Three AA cells in a toy truck form one row in series. At each end of that row, a contact must pass the current to a wire. Datum: the cell's axis, with y up.

- The battery bay's roof is at y 7.15 and is 2 mm thick. A slot through it, 4 mm wide and 0.5 mm across, holds the contact, which is pushed in from below.
- The bay's door closes it at y −7.85.
- At the plus end, the cell's 5 mm nub presses on the axis. Ribs either side leave 8.8 mm between them.
- At the minus end, a coil spring 4.8 mm across is soldered on the axis and presses with about 6 N.
- A wire, 1.4 mm over its insulation, is soldered on above the roof.
- Current reaches 3 A as the motor starts.
- The same piece must serve both ends.
- Dry, up to 40 °C.
- 200,000 a year.

One flat blank can serve as plus plate and as spring carrier, so no bending is needed. It is blanked from 0.5 mm spring steel strip, to suit the slot, and nickel plated for solder and clean contact.

The plate is 7 mm wide. That covers the nub and the spring, yet passes between the ribs with about 0.9 mm each side. It runs from the roof down to y −6.85, clear of the door.

A tang 3.8 mm wide goes up through the slot. Barbs widen it to 4.4 mm, so they bite into the slot's ends, and the plate's shoulders stop it against the roof.

Above the roof the tang narrows to 3.4 mm and carries on for 4.2 mm. A 1.2 mm hole there takes the stripped wire for soldering.

CAD program (FreeCAD, mm):

```python
"""End contact."""

import FreeCAD as App
import Part
from FreeCAD import Vector

CELL_D = 14.3
CONTACT_T = 0.5
CONTACT_W = 7
TANG_W = 4


def both_sides(half):
    """A whole outline from its right half."""
    return half + [(-x, y) for x, y in reversed(half)]


def contact_leg():
    """One cell's plate; y runs up from the cell's axis, and its barbed tang passes the bay's roof."""
    roof, leg, tang = CELL_D / 2, CONTACT_W / 2, TANG_W / 2
    outline = both_sides([
        (leg, 0.3 - roof),
        (leg, roof),
        (tang - 0.1, roof),
        (tang - 0.1, roof + 0.5),
        (tang + 0.2, roof + 0.5),
        (tang + 0.2, roof + 1),
        (tang - 0.3, roof + 3),
        (tang - 0.3, roof + 6.2),
    ])
    points = [Vector(x, y, 0) for x, y in outline]
    wire = Part.makePolygon(points + points[:1])
    return Part.Face(wire).extrude(Vector(0, 0, CONTACT_T))


hole = Part.makeCylinder(1.2 / 2, CONTACT_T + 2, Vector(0, CELL_D / 2 + 4.4, -1))
contact = contact_leg().cut(hole)

result = contact
Part.show(result)
```
